A square ram slides up and down in a channel that is open at the front. This part bridges the opening and backs up a sprung air pad that presses on the ram; it must come off so that the ram can go in. We need 300 a year.

Measure from the ram's axis. The ram's front face is at 35 mm. The channel's two side walls end at 54 mm; there each runs from 57 to 69 mm left and right, or to 70.5 mm where its outside is left as cast, with M6 threads at ±62 across and ±14 up and down.

The pad is pushed by an M16 x 1.5 screw on the centre line. It occupies 59 to 78 mm from the axis and needs at least 10 mm of thread, then an 8 mm lock nut outside. The force never exceeds 190 N. A cover passes at 75 mm beside the channel's outer edges and slopes away toward the middle, to 78 mm over the M6 threads.

The strap is a plain milled bar of 6061-T6, 138 x 48 x 15, with one tapped hole and four screw holes. It spans the channel to its outer faces, or to 1.5 mm short of them where they are left as cast.

Thickness follows from the pad screw. With the strap's outer face at 69 mm, the screw has 10 mm in the thread and about 9 mm outside for its lock nut. The cover is still 6 mm away. The M6 cap heads are 6 mm high and reach 75 mm; the cover's slope leaves them about 1 mm, so no washers go under them.

Strength is no issue. At the tapped hole 32 mm of width remain, and 190 N over the 124 mm between screws gives 5,890 N mm / 1,200 mm³ = 5 MPa. Bending is about 0.012 mm, even if that narrow section ran the full length, and the springs behind the pad take that up.

The 48 mm height leaves 10 mm from each screw's centre to the edge. Four through holes of 6.6 let the strap come off from the front.

The model, in build123d:

```python
"""Ram strap. z = 0 is its inner face, 54 mm in front of the ram's axis; z points away from the ram, and y up."""

from itertools import product as every
from build123d import *

PX, PY, PZ = Vector(1, 0, 0), Vector(0, 1, 0), Vector(0, 0, 1)
CUT = Mode.SUBTRACT


def grid(xs, ys, zs):
    """All points with these coordinates; each is one number or several."""
    return [Vector(*p) for p in every(*(v if isinstance(v, (tuple, list)) else (v,) for v in (xs, ys, zs)))]


def both(size, middle=0):
    return (middle - size, middle + size)


def frame(origin, z=PZ, x=None):
    return Location(Plane(Vector(origin), x or (PY if abs(z.X) > 0.9 else PX), z))


CLEAR = {3: 3.4, 4: 4.5, 5: 5.5, 6: 6.6, 8: 9, 10: 11}
WALL_IN, WALL_OUT = 19, 34
WALL = WALL_OUT - WALL_IN
PRELOAD = 16
RAM_HALF = 35
BODY_OUT = RAM_HALF + WALL_OUT
STRAP_H, STRAP_BOLTS = 48, grid(both(62), both(14), 0)


def block(xs, ys, zs, mode=Mode.ADD):
    with Locations((sum(xs) / 2, sum(ys) / 2, sum(zs) / 2)):
        Box(*(abs(b - a) for a, b in (xs, ys, zs)), mode=mode)


def boss(points, way, d, length, mode=Mode.ADD):
    with Locations(*[frame(p, way) for p in points]):
        Cylinder(d / 2, length, align=(Align.CENTER, Align.CENTER, Align.MIN), mode=mode)


def drill(points, way, d, depth):
    """Holes from these points; threads are drawn at their major diameter."""
    boss(points, way, d, depth, CUT)


with BuildPart() as strap:
    block(both(BODY_OUT), both(STRAP_H / 2), (0, WALL))
    drill([(0, 0, 0)], PZ, PRELOAD, WALL)
    drill(STRAP_BOLTS, PZ, CLEAR[6], WALL)

result = strap.part
```
